- Links shoulder and elbow of a welding robot: parallel axes, 570 mm apart. Datum: shoulder axis; x forward, z up.
- Shoulder reducer's output: spigot 116 × 5, eight M10 and a 10 mm dowel on an 84 circle.
- Elbow reducer's output: face 35 mm further inward; spigot 92 × 5, eight M8 and an 8 mm dowel on a 66 circle.
- Both reducers take grease through the arm.
- Three 20 mm stop pins point inward at (34, 167), (−66, 98) and (−70, 505). Each takes 20 kN, 35 mm out.
- A 35 mm sleeve of leads runs up inside, clamped near z 295.
- An 18 mm welding cable runs outside, clamped at z 100 and 484 by two M5, 40 apart.
- An earth lead ends on an M6 screw at (58, 22), reached from outside.
- Peak torque: 1,250 N m at the shoulder, 612 at the elbow.
- 400 a year.

Leads inside and torque outside ask for a hollow box, and a cored sand casting gives it in one piece. I choose ductile iron: it is over twice as stiff as aluminium, and in so slim a boss grey iron could crack round a struck pin.

Half way up, the box is 159 × 67 mm with 6.5 mm walls. As a plain box it sees about 12 MPa at 1,250 N m, which leaves room for openings.

Both hubs are faced and bored in one set-up, so the axes stay parallel. Pockets open from outside on to 17 mm floors, where the reducers' screws and grease plugs are reached. The box runs out into the hubs in arches and ramps, so that no corner gathers stress.

The pins sit in reamed sockets, 30 mm deep, in 40 mm bosses. A window of about 70 × 44 in the inner wall, with a faced rim for a hatch, gives access to the sleeve's clamp.

CAD program (FreeCAD, mm):

```python
"""Lower arm."""

import math
import FreeCAD as App
import Part
from FreeCAD import Vector

LOWER_ARM = 570
STOCK = 2.5  # on faces of castings that are machined
LEAD_IN = 0.5
PILOT = 5  # how deep a link sits on its reducer's output
PITCH = {3: 0.5, 4: 0.7, 5: 0.8, 6: 1, 8: 1.25, 10: 1.5, 12: 1.75, 16: 2, 14: 1, 25: 1.5, 32: 1.5, 44: 3}  # of each thread, by its diameter
CLEAR = {3: 3.4, 4: 4.5, 5: 5.5, 6: 6.6, 8: 9, 10: 11, 12: 13.5, 16: 18}
CENTRE = [(0, 0)]


def polar(r, angle):
    return (r * math.cos(math.radians(angle)), r * math.sin(math.radians(angle)))


def ring(pcd, count, first=0):
    return [polar(pcd / 2, first + 360 * k / count) for k in range(count)]


def grid(across, along):
    return [(i * across / 2, j * along / 2) for i, j in ((1, 1), (-1, 1), (-1, -1), (1, -1))]


def top(z):
    return App.Placement(Vector(0, 0, z), App.Rotation())


def right(y, x=0, z=0):
    """Looks toward -y; its own axes are x and z."""
    return App.Placement(Vector(x, y, z), App.Rotation(Vector(1, 0, 0), 90))


def left(y, x=0, z=0):
    """Looks toward +y; its own axes are x and -z."""
    return App.Placement(Vector(x, y, z), App.Rotation(Vector(1, 0, 0), -90))


def front(x):
    """Looks toward +x; its own axes are y and z."""
    return App.Placement(Vector(x, 0, 0), App.Rotation(Vector(1, 1, 1), 120))


def offset(plane, distance):
    return plane * App.Placement(Vector(0, 0, distance), App.Rotation())


def placed(shape, plane):
    return shape.transformed(plane.toMatrix())


def outline(points):
    """A face in XY through (x, y) or (x, y, corner radius)."""
    area = sum(a[0] * b[1] - b[0] * a[1] for a, b in zip(points, points[1:] + points[:1]))
    if area <= 0:
        points = points[::-1]
    edges, corners = [], []
    for k, p in enumerate(points):
        at = Vector(p[0], p[1], 0)
        if len(p) < 3 or not p[2]:
            corners.append([at])
            continue
        before, after = points[k - 1], points[(k + 1) % len(points)]
        a = (Vector(before[0], before[1], 0) - at).normalize()
        b = (Vector(after[0], after[1], 0) - at).normalize()
        half = a.getAngle(b) / 2
        middle = (a + b).normalize()
        corners.append([at + a * (p[2] / math.tan(half)), at + middle * (p[2] / math.sin(half) - p[2]), at + b * (p[2] / math.tan(half))])
    for corner, following in zip(corners, corners[1:] + corners[:1]):
        if len(corner) == 3:
            edges.append(Part.Arc(*corner).toShape())
        if (corner[-1] - following[0]).Length > 1e-6:
            edges.append(Part.LineSegment(corner[-1], following[0]).toShape())
    return Part.Face(Part.Wire(edges))


def box_outline(x0, x1, y0, y1, r=0):
    return [(x0, y0, r), (x1, y0, r), (x1, y1, r), (x0, y1, r)]


def prism(plane, points, length):
    return placed(outline(points).extrude(Vector(0, 0, length)), plane)


def turned(profile, plane=App.Placement()):
    """A profile of (radius, height) revolved about the plane's normal."""
    return placed(placed(outline(profile), right(0)).revolve(Vector(0, 0, 0), Vector(0, 0, 1), 360), plane)


def lofted(sections, ruled=False):
    return Part.makeLoft([placed(outline(points), plane).OuterWire for plane, points in sections], True, ruled, False, 8)


def swung(r, angle):
    """(x, z) at that angle from upright, toward the front."""
    return polar(r, 90 - angle)


class Cut:
    """A machined feature. The normal of its face points out of the metal."""

    def __init__(self, face, at, size, depth, how="drill"):
        self.face = face
        self.at = at
        self.size = size  # a diameter, or (length, width) of a flat
        self.depth = depth
        self.how = how  # drill, tap (blind), tap through, ream, bore (H7, with a lead-in) or flat (all within depth above the face)


def cutter(cut):
    r = cut.size / 2 if not isinstance(cut.size, tuple) else 0
    if cut.how == "flat":
        if r:
            shape = Part.makeCylinder(r, cut.depth)
        else:
            length, width = cut.size
            shape = prism(App.Placement(), box_outline(-length / 2, length / 2, -width / 2, width / 2, 10), cut.depth)
    elif cut.how == "tap":
        core, end = r - PITCH[cut.size] / 2, -cut.depth - 3 * PITCH[cut.size]
        shape = turned([(0, 0), (r, 0), (r, -cut.depth), (core, -cut.depth), (core, end), (0, end - 0.36 * core)])
    elif cut.how == "bore":
        shape = turned([(0, 0), (r + LEAD_IN, 0), (r, -LEAD_IN), (r, -cut.depth), (0, -cut.depth)])
    else:
        shape = Part.makeCylinder(r, cut.depth, Vector(0, 0, -cut.depth))
    return [placed(shape, cut.face * App.Placement(Vector(x, y, 0), App.Rotation())) for x, y in cut.at]


def cutters(cuts):
    return [tool for cut in cuts.values() for tool in cutter(cut)]


class Reducer:
    """z = 0 is the seat of the case's flange; the output face looks toward +z."""

    def __init__(self, out, out_pcd, out_screws, dowel):
        self.out = out
        self.out_pcd = out_pcd
        self.out_screws = out_screws
        self.dowel = dowel

    def output_screws(self):
        return ring(self.out_pcd, self.out_screws, 180 / self.out_screws)

    def output_dowel(self):
        return [(self.out_pcd / 2, 0)]


RV_J2 = Reducer(out=116, out_pcd=84, out_screws=8, dowel=10)
RV_J3 = Reducer(out=92, out_pcd=66, out_screws=8, dowel=8)


def dowel_hole(seat, u):
    """For the pin that clocks a link on its reducer."""
    return Cut(seat, u.output_dowel(), u.dowel, u.dowel + 0.5, "ream")


STOP_D = 20
BOSS_Y = -119
J2_REAR_STOP = (118, -34)
ARM_WALL = 6.5
HUB2_R, HUB2_Y, HUB2_FLOOR = 90, BOSS_Y - 2, -143
HUB3_R, HUB3_Y, HUB3_FLOOR = 72, -86, -108
ARM_ROWS = [(0, -89, 88, -186, -123, 18), (45, -104, 77, -189, -123, 30), (130, -115, 63, -189, -123, 42), (210, -116, 52, -184, -118, 44), (290, -113, 46, -177, -110, 44),
            (370, -108, 43, -169, -101, 42), (450, -99, 48, -161, -93, 38), (520, -84, 58, -154, -89, 30), (575, -64, 64, -148, -88, 20)]
J2_POCKET, J3_POCKET = [(-105, 86, 26), (-61, -80, 79), (114, -80, 79), (58, 76, 46)], [(-80, 500, 30), (44, 498, 30), (56, 620, 8), (-40, 620, 8)]  # x, z
ARM_CLAMPS = [right(-193, -44, 100), right(-161, -36, 484)]
ARM_HATCH, HATCH_SIZE, HATCH_WINDOW, HATCH_SCREWS, HATCH_PAD = left(-104, -10, 295), (104, 72), (70, 44), grid(88, 56), 16
ARM_EARTH = right(-147.5, 58, 22)
J2_FRONT_STOP = (170, 11.5)
STOP_WELL = 15
J3_STOP = (95, 227)
ARM_STOPS = [left(BOSS_Y - STOP_WELL, *swung(*J2_FRONT_STOP)), left(BOSS_Y, *swung(*J2_REAR_STOP)), left(HUB3_Y, swung(*J3_STOP)[0], LOWER_ARM + swung(*J3_STOP)[1])]
ARM_SOCKET = 30
STOP_BOSS = 40
CLAMP_SCREWS = [(-20, 0), (20, 0)]
ARM_CUTS = {
    "J2 hub face": Cut(left(HUB2_Y), CENTRE, 2 * HUB2_R + 4, 4, "flat"),
    "J2 carrier seat": Cut(left(HUB2_Y), CENTRE, RV_J2.out, PILOT, "bore"),
    "J2 dowel": dowel_hole(left(HUB2_Y - PILOT), RV_J2),
    "J3 hub face": Cut(left(HUB3_Y, 0, LOWER_ARM), CENTRE, 2 * HUB3_R + 4, 4, "flat"),
    "J3 carrier seat": Cut(left(HUB3_Y, 0, LOWER_ARM), CENTRE, RV_J3.out, PILOT, "bore"),
    "J3 dowel": dowel_hole(left(HUB3_Y - PILOT, 0, LOWER_ARM), RV_J3),
    "J2 screw face": Cut(right(HUB2_FLOOR), CENTRE, 104, 4, "flat"),
    "J2 holes": Cut(left(HUB2_Y - PILOT), RV_J2.output_screws(), CLEAR[10], HUB2_Y - PILOT - HUB2_FLOOR + 3),
    "J3 screw face": Cut(right(HUB3_FLOOR, 0, LOWER_ARM), CENTRE, 86, 4, "flat"),
    "J3 holes": Cut(left(HUB3_Y - PILOT, 0, LOWER_ARM), RV_J3.output_screws(), CLEAR[8], HUB3_Y - PILOT - HUB3_FLOOR + 3),
    "J2 grease port": Cut(right(HUB2_FLOOR), CENTRE, 8, HUB2_Y - PILOT - HUB2_FLOOR, "tap through"),
    "J3 grease port": Cut(right(HUB3_FLOOR, 0, LOWER_ARM), CENTRE, 8, HUB3_Y - PILOT - HUB3_FLOOR, "tap through"),
    **{f"clamp pad {k}": Cut(pad, CENTRE, (66, 28), 4, "flat") for k, pad in enumerate(ARM_CLAMPS, 1)},
    **{f"clamp screws {k}": Cut(pad, CLAMP_SCREWS, 5, 14.5, "tap through") for k, pad in enumerate(ARM_CLAMPS, 1)},
    "hatch face": Cut(ARM_HATCH, CENTRE, (HATCH_SIZE[0] + 12, HATCH_SIZE[1] + 12), 4, "flat"),
    "hatch screws": Cut(ARM_HATCH, HATCH_SCREWS, 5, 10, "tap"),
    "stop well": Cut(ARM_STOPS[0], CENTRE, STOP_D + 10, STOP_WELL + 2, "flat"),
    "earth screw face": Cut(ARM_EARTH, CENTRE, 17, 4, "flat"),
    "earth screw": Cut(ARM_EARTH, CENTRE, 6, 11, "tap"),
    **{f"stop socket {k}": Cut(boss, CENTRE, STOP_D, ARM_SOCKET, "ream") for k, boss in enumerate(ARM_STOPS, 1)},
}


def arm_section(z, x0, x1, outer, inner, bevel, wall=0.0):
    x0, x1, outer, inner = x0 + wall, x1 - wall, outer + wall, inner - wall
    return top(z), [(x0, inner, 7 - wall / 2), (x0, outer + 0.45 * bevel, 12 - wall), (x0 + bevel, outer, 30 - wall), (x1 - 2, outer, 8 - wall / 2), (x1, inner, 7 - wall / 2)]


def arm_skin():
    arm = lofted([arm_section(*row) for row in ARM_ROWS])
    arm = arm.fuse(turned([(0, 0), (HUB2_R + 1, 0), (HUB2_R - 1, 62, 4), (0, 62)], right(HUB2_Y + STOCK))).removeSplitter()
    arm = arm.fuse(turned([(0, 0), (HUB3_R + 1, 0), (HUB3_R - 1, 40, 4), (0, 40)], right(HUB3_Y + STOCK, 0, LOWER_ARM))).removeSplitter()
    arm = arm.fuse([lofted([(offset(pad, h), box_outline(-w - 19, w + 19, -w, w, 7)) for h, w in ((-9, 10), (1.5, 8.5))], True) for pad in ARM_CLAMPS]).removeSplitter()
    arm = arm.cut(prism(front(-130), [(-200, 80), (-190, 70), (-172, 0, 300), (-151, -95), (-200, -95)], 260)).removeSplitter()
    for x, start, end in ((-130, 505, 585), (-10, 492, 552)):  # the rear wall and the front one
        arm = arm.cut(prism(front(x), [(-166, start), (HUB3_FLOOR - STOCK, end, 70), (HUB3_FLOOR - STOCK, 700), (-166, 700)], 130)).removeSplitter()
    return arm


def arm_pocket(points, floor):
    pocket = prism(right(floor - STOCK), points, 70)
    return pocket.makeFillet(6, [e for e in pocket.Edges if e.CenterOfMass.y > floor - STOCK - 1])


def hatch_window():
    (w, h), inside = HATCH_WINDOW, offset(ARM_HATCH, -HATCH_PAD - 1)
    return lofted([(offset(inside, z), box_outline(s - w / 2, w / 2 - s, s - h / 2, h / 2 - s, 8)) for z, s in ((0, 0), (50, 1.3))], True)


def arm_room():
    rows = [(45, -86, 64, *ARM_ROWS[1][3:]), *ARM_ROWS[2:-2], (520, -66, 44, *ARM_ROWS[-2][3:])]
    room = lofted([arm_section(*row, ARM_WALL) for row in rows])
    room = room.cut([prism(front(-130), [(-100, 0), (HUB2_FLOOR - STOCK, 0), (HUB2_FLOOR - STOCK, 92, 40), (-120, 165), (-100, 165)], 260),
                     prism(front(-130), [(-80, 435), (-92, 435), (HUB3_FLOOR - STOCK, 488, 40), (HUB3_FLOOR - STOCK, 600), (-80, 600)], 260)]).removeSplitter()
    room = room.fuse([arm_pocket(J2_POCKET, HUB2_FLOOR), arm_pocket(J3_POCKET, HUB3_FLOOR)]).removeSplitter()
    return room.fuse(hatch_window()).removeSplitter()


def arm_casting():
    arm = arm_skin().cut(arm_room()).removeSplitter()
    r, deep = STOP_BOSS / 2, -ARM_SOCKET - 7
    arm = arm.fuse([turned([(0, deep), (r - 1.5, deep, 5), (r, -8), (r - 0.5, 0, 1), (0, 0)], boss) for boss in ARM_STOPS[1:]]).removeSplitter()
    arm = arm.fuse(turned([(0, deep - 11), (r - 1.5, deep - 11), (r, STOP_WELL - 4), (0, STOP_WELL - 4)], ARM_STOPS[0])).removeSplitter()  # from wall to wall
    w, h = HATCH_SIZE
    pad = lofted([(offset(ARM_HATCH, z), box_outline(-s - w / 2, w / 2 + s, -s - h / 2, h / 2 + s, 8)) for z, s in ((-HATCH_PAD, 0), (-8, 0.5), (STOCK, 0))], True)
    arm = arm.fuse(pad.cut(hatch_window())).removeSplitter()
    return arm.fuse(placed(Part.makeCylinder(15 / 2, 5.5), offset(ARM_EARTH, -4))).removeSplitter()


result = arm_casting().cut(cutters(ARM_CUTS)).removeSplitter()
Part.show(result)
```
